This is the fixed window in the rear wall of an enclosed mill. People must see the work through it, and it must stop chips and the odd broken cutter.

Its aluminium frame leaves an opening of 1,140 x 565 mm. All four bars have a groove 6.5 mm wide and 11 mm deep, facing the opening. A rubber lining sits in each groove: 1.5 mm thick on the floor and 1.6 mm on each flank. It seals properly when the flanks are squeezed by 15 to 30%.

The frame is screwed together round the window, so nothing has to be sprung in. Temperature runs from 10 to 40 °C, with assembly at about 20 °C. Expect 120 a year.

Glass could shatter when a cutter hits it, and acrylic cracks, so I choose clear polycarbonate. Its resistance to a thrown cutter still has to be tested.

Thickness follows from the groove. A 4 mm sheet leaves 1.25 mm for each 1.6 mm flank of rubber, a squeeze of 22%.

The pane reaches 8.5 mm into each groove and stops 1 mm short of the rubber on its floor, which makes it 1,157 x 582 mm. Polycarbonate grows more than the aluminium round it: about 42 x 10⁻⁶ x 1,157 x 20, or 1 mm over the length at 40 °C. That is 0.5 mm at each end, half of the gap there. A pane that reached down to the rubber would have no gap to grow into, and would squeeze those 1.5 mm by a third. Rubber squeezed that far pushes back with over 1 MPa, while a 4 mm sheet of this size buckles at about 0.4 MPa, so that pane would bow in the heat.

The sheet is routed to a plain rectangle. There are no holes, because the grooves hold all four edges and a screw hole would be a place for cracks to start.

The part in CadQuery (millimetres):

```python
"""End pane, for an opening of 1140 x 565 mm."""

import cadquery as cq

WIDTH = 1400
POST = 80
SPAN_X = WIDTH - 2 * POST
RAIL_H = 100
BEAM_H = 250
BAR_H = 50
GROOVE = 11
TABLE_Z = 745
BEAM_Z = 1585
TRAY_Z = TABLE_Z + RAIL_H / 2
WINDOW_H = BEAM_Z - BEAM_H / 2 - TRAY_Z
PANE_T = 4
SEAL_T = 1.5
GAP = 1  # free at each edge, for the pane to grow into
width = SPAN_X - 2 * BAR_H
height = WINDOW_H - 2 * BAR_H
length = width + 2 * (GROOVE - SEAL_T - GAP)
height = height + 2 * (GROOVE - SEAL_T - GAP)
t = PANE_T

result = cq.Workplane("XY").box(length, height, t)
```
